Signal cables from the customer's cell cross the top of a picking robot's base plate. They need an anchor there, so that a tug doesn't reach the plugs.

- Cable: round, soft sheath, 6.5 mm diameter, one to a clamp.
- Plate: aluminium, 8 mm thick, with two M4 threads 16 mm apart. The cable passes midway between them, square to their line.
- Screws: M4 socket heads, 7 mm across.
- The sheath must be gripped without being cut, and the clamp must sit flat on the plate.
- Dry indoor use. The robot moves fast, so the grip must not work loose.
- 200 a year.

The cable has to be squeezed a little and no more, so I let the clamp bottom on the plate and set the squeeze by the tunnel. It is 6 mm wide and 6 mm high with a round roof, 32.1 mm² in area against the cable's 33.2. The sheath fills it and is held all round, however hard the screws are pulled.

I mill it from 6061 flat bar, groove side first; 200 a year don't pay for a mould. The feet are 5 mm thick and the body 28 × 10 mm with 3 mm corners. Over the cable a bridge rises to 8 mm, which leaves 2 mm of roof. The bridge is 8.5 mm wide, so each 7 mm screw head clears it by 0.25 mm. The 4.5 mm holes pass M4 × 12 screws, which reach 7 mm into the plate. Tumbling takes off the burrs that would cut the sheath.

The part in FreeCAD (millimetres):

```python
"""Cable clamp."""

import math
import FreeCAD as App
import Part
from FreeCAD import Vector


def polar(radius, degrees):
    return (radius * math.cos(math.radians(degrees)), radius * math.sin(math.radians(degrees)))


def ring(diameter, count, first=0):
    return [polar(diameter / 2, first + 360 * k / count) for k in range(count)]


def on(z, spots=((0, 0),)):
    return [Vector(x, y, z) for x, y in spots]


CLEAR = {2.5: 2.9, 3: 3.4, 4: 4.5, 5: 5.5, 6: 6.6, 8: 9}
CLAMP_L, CLAMP_W, CLAMP_H, CLAMP_PITCH = 28, 10, 5, 16
CLAMP_GROOVE, CLAMP_BRIDGE_W, CLAMP_BRIDGE_H = 6, 8.5, 8  # a tunnel 6 wide and 6 high grips a 6.5 mm signal cable from the cell
UP = Vector(0, 0, 1)


def hole(part, d, depth, mouths, way, lead=0):
    """Holes that run along way from their mouths, with a lead-in if they take a fit."""
    for m in mouths:
        part = part.cut(Part.makeCylinder(d / 2, depth, m, way))
        if lead:
            part = part.cut(Part.makeCone(d / 2 + lead, d / 2, lead, m, way))
    return part


CLAMP_SCREWS = ring(CLAMP_PITCH, 2)

clamp = Part.makeBox(CLAMP_L, CLAMP_W, CLAMP_H, Vector(-CLAMP_L / 2, -CLAMP_W / 2, 0))
corners = [e for e in clamp.Edges if e.BoundBox.ZLength > CLAMP_H / 2]
clamp = clamp.makeFillet(3, corners)

bridge = Part.makeBox(CLAMP_BRIDGE_W, CLAMP_W, CLAMP_BRIDGE_H,
                      Vector(-CLAMP_BRIDGE_W / 2, -CLAMP_W / 2, 0))
clamp = clamp.fuse(bridge).removeSplitter()

r = CLAMP_GROOVE / 2
low_left = Vector(-r, -CLAMP_W, -r)
low_right = Vector(r, -CLAMP_W, -r)
high_right = Vector(r, -CLAMP_W, r)
high_left = Vector(-r, -CLAMP_W, r)
groove = Part.Wire([
    Part.LineSegment(low_left, low_right).toShape(),
    Part.LineSegment(low_right, high_right).toShape(),
    Part.Arc(high_right, Vector(0, -CLAMP_W, CLAMP_GROOVE), high_left).toShape(),
    Part.LineSegment(high_left, low_left).toShape(),
])
clamp = clamp.cut(Part.Face(groove).extrude(Vector(0, 2 * CLAMP_W, 0)))

clamp = hole(clamp, CLEAR[4], CLAMP_H, on(0, CLAMP_SCREWS), UP)

result = clamp.removeSplitter()
Part.show(result)
```
